- Seals a 4.5 mm round cable where it leaves the underside of a body-worn control box.
- The box's floor is 2.4 mm thick with an 8.5 mm hole, whose size is fixed by the plug that must pass it.
- The grommet comes on the cable and is pushed in from outside.
- A cable tie sits on the cable inside the box, from 4.2 mm above the floor's outer face, and takes any pull.
- The cable bends freely below the box.
- IP67, sweat and showers, for three months at a time.
- 1,200 a year.

The seal needs squeeze on two faces, the cable and the hole. A soft TPE moulding gives both without glue. The bore is 4.3 mm, 0.2 under the cable, and the neck is 8.8 mm, 0.3 over the hole. Free, the wall between them is 2.25 mm thick; fitted, it has 2.0 mm, a squeeze of 11%.

The neck is as long as the floor is thick, 2.4 mm. Outside, an 11 mm flange covers the hole and stops the push. Inside, a barb 10.1 mm across holds the grommet. It tapers to 7.9 mm, smaller than the hole, so it finds its own way in. It ends 4.2 mm up, where the tie rests on it.

Below the flange the body narrows over 3.5 mm to 8.8 mm, which supports the cable where it starts to bend.

The part in build123d (millimetres):

```python
"""Trunk grommet."""

from build123d import *

TRUNK_D = 4.5
GRIP, NECK_OVER = 0.2, 0.3  # a grommet's bore is under its cable and its neck over its hole: 10 to 25% of squeeze
BOX_WALL = 2.4
GROMMET_D = 11
GROMMET_H = 4.3
GROMMET_TOP = 4.2
GROMMET_HOLE = 8.5  # a plug passes it endwise


def outline(points, plane=Plane.XY):
    """A sketch through corners (u, v) or (u, v, radius)."""
    area = sum(a[0] * b[1] - a[1] * b[0] for a, b in zip(points, points[1:] + points[:1]))
    with BuildSketch(plane) as sketch:
        Polygon(*[p[:2] for p in (points if area > 0 else points[::-1])], align=None)
        for u, v, radius in (p for p in points if len(p) > 2):
            fillet(sketch.vertices().sort_by_distance((u, v, 0))[0], radius)
    return sketch.sketch


def turned(profile):
    """A body of revolution about z from corners (radius, z)."""
    with BuildPart() as body:
        revolve(outline(profile, Plane.XZ), Axis.Z)
    return body.part


cable = TRUNK_D

bore, hole, neck = (cable - GRIP) / 2, GROMMET_HOLE / 2, (GROMMET_HOLE + NECK_OVER) / 2

result = turned([(bore, -GROMMET_H), (4.4, -GROMMET_H, 0.8), (GROMMET_D / 2, -0.8), (GROMMET_D / 2, 0), (neck, 0), (neck, BOX_WALL),
               (hole + 0.8, BOX_WALL), (hole - 0.3, GROMMET_TOP), (bore, GROMMET_TOP)])
```
